This part is both hub and rim of a stacker's load wheel, which turns on a fixed axle between two plates 138 mm apart. All widths are measured from the wheel's middle plane.

- Carry a press-on tyre: steel band 125 mm wide, bore 269.8 mm.
- Hold two sealed 6310 ball bearings (50 × 110 × 27) with their outer faces 54.5 mm from the middle. A spacer of 65 mm outside diameter stands between their inner rings.
- Wheel load 27 kN, at up to 113 rpm, always from below, so the load travels round the outer rings.
- Side forces from turning on the spot must not push the bearings inward.
- Damp floors and dust.
- Tyres are pressed off and replaced in service.
- 240 a year.

Everything here is round, so I turn it from continuously cast iron bar. At 240 a year that needs no pattern, and the bar is sound right through.

The rim is 270.09 mm across, which grips the 269.8 mm band by 0.29 mm. Chamfers of 1 mm lead the tyre on. The bearings' outer rings turn with the wheel under a load that stands still, so a loose ring would creep in its seat. The seats are therefore 109.97 mm, a press fit.

Each seat is 27 mm deep and ends at a shoulder that narrows the bore to 98 mm. The shoulder takes the side force and still clears the 65 mm spacer.

Both faces are turned back by 8 mm out to 220 mm diameter. That brings the bearings flush at 54.5 mm and leaves the rim at its full 125 mm under the tyre. The web stays solid; the piece weighs about 40 kg.

CAD program (CadQuery, mm):

```python
"""Load wheel centre."""

import cadquery as cq

LOAD_WHEEL_W = 125
TYRE_SEAT = 270  # press-on tyre
WHEEL_BEARING = (50, 110, 27)  # 6310
WHEEL_DISH = (220, 8)  # diameter, depth
GRIP = 0.09
BEARING_GRIP = 0.03


def half_section(*corners):
    """The (radius, z) outline of a turned piece."""
    return cq.Workplane("XZ").polyline(corners).close()


def rim_profile(d, z0, z1, lead=0.5):
    return [(d / 2 - lead, z0), (d / 2, z0 + lead), (d / 2, z1 - lead), (d / 2 - lead, z1)]


seat, wide = WHEEL_BEARING[1] - BEARING_GRIP, WHEEL_BEARING[2]
half, dish = LOAD_WHEEL_W / 2, LOAD_WHEEL_W / 2 - WHEEL_DISH[1]
end = [
    (WHEEL_DISH[0] / 2 + WHEEL_DISH[1], half),
    (WHEEL_DISH[0] / 2, dish),
    (seat / 2 + 1, dish),
    (seat / 2, dish - 1),
    (seat / 2, dish - wide),
    (seat / 2 - 6, dish - wide),
]
centre = half_section(
    *rim_profile(TYRE_SEAT + GRIP, -half, half, 1), *end, *[(r, -z) for r, z in end[::-1]]
).revolve(360, (0, 0, 0), (0, 1, 0))

result = centre
```
